Design the coloured visor that wraps round the face of a small toy robot's head, as one piece for each of 20 heads a year. Taking the neck ball's centre as datum, the head is 21.2 mm wide with its face 9 mm ahead, and a groove runs round its front from 1.15 to 9.55 mm above: the groove's floor is 19.4 mm wide, lies 8.1 mm ahead, has 1.5 mm bevels at its two corners and ends level with the ball. A mouth 7.2 mm wide crosses the groove's lower edge up to 3 mm above the datum and stands out in front; the visor stays on for good, is touched by visitors' hands indoors, and its colour must not wear off.

Since the colour must not wear off, the visor is printed in coloured PETG and not painted.

It is a U that slides on from the front and is glued. The inside is 19.7 mm wide, 0.15 mm clear on each side, and bears on the groove's floor at the front. At 8.1 mm high it has the same 0.15 mm above and below.

The front is 1.8 mm thick and the sides 1.65 mm. The groove is only 0.9 mm deep, so the visor stands 0.9 mm proud and reads as a separate band. Bevels of 2.75 mm at the front corners follow those of the groove.

A notch 7.5 mm wide clears the mouth and leaves 6.25 mm of height above it. The visor prints on its upper edge, so the notch opens upward and nothing needs a support.

The model, in build123d:

```python
"""Band visor."""

from build123d import *

GLUE = 0.15  # gap on each side, to the groove's floor and to the mouth
HEAD_W = 21.2
HEAD_D = 18
VISOR_TOP = 9.4
VISOR_PROUD, VISOR_BEVEL = 0.9, 2.75
VISOR_SEAT, VISOR_INNER = 0.9, 1.5
BAND_BOTTOM = 1.3
MOUTH_W = 7.2
MOUTH_TOP = 3
THROUGH = 30
ADD = Mode.ADD
CUT = Mode.SUBTRACT


def outline(plane, points):
    """A polygon sketched on a plane."""
    with BuildSketch(plane) as sketch:
        with BuildLine():
            Polyline(*points, close=True)
        make_face()
    return sketch.sketch


def prism(plane, points, start, end, mode=ADD):
    """A polygon extruded along its plane's normal, from start to end."""
    extrude(outline(plane.offset(start), points), amount=end - start, dir=plane.z_dir, mode=mode)


def block(x, y, z, mode=ADD):
    """A box between pairs of faces; one number is a width about the middle."""
    spans = [sorted(s) if isinstance(s, tuple) else (-s / 2, s / 2) for s in (x, y, z)]
    with Locations(tuple(low for low, _ in spans)):
        Box(*[high - low for low, high in spans], align=Align.MIN, mode=mode)


def visor_seat():
    """The plan of the groove's floor that a wrap-round visor lies on, from its right end to its left."""
    w, d = HEAD_W / 2 - VISOR_SEAT, HEAD_D / 2 - VISOR_SEAT
    return [(w, 0), (w, VISOR_INNER - d), (w - VISOR_INNER, -d), (VISOR_INNER - w, -d), (-w, VISOR_INNER - d), (-w, 0)]


def wrap_visor(bottom):
    w, d = HEAD_W / 2 + VISOR_PROUD, HEAD_D / 2 + VISOR_PROUD
    inside = [(x + (GLUE if x > 0 else -GLUE), y) for x, y in visor_seat()]
    prism(Plane.XY, [*inside, (-w, 0), (-w, VISOR_BEVEL - d), (VISOR_BEVEL - w, -d), (w - VISOR_BEVEL, -d), (w, VISOR_BEVEL - d), (w, 0)], bottom, VISOR_TOP)


with BuildPart() as part:
    wrap_visor(BAND_BOTTOM)
    block(MOUTH_W + 2 * GLUE, THROUGH, (BAND_BOTTOM, MOUTH_TOP + GLUE), CUT)

result = part.part
```
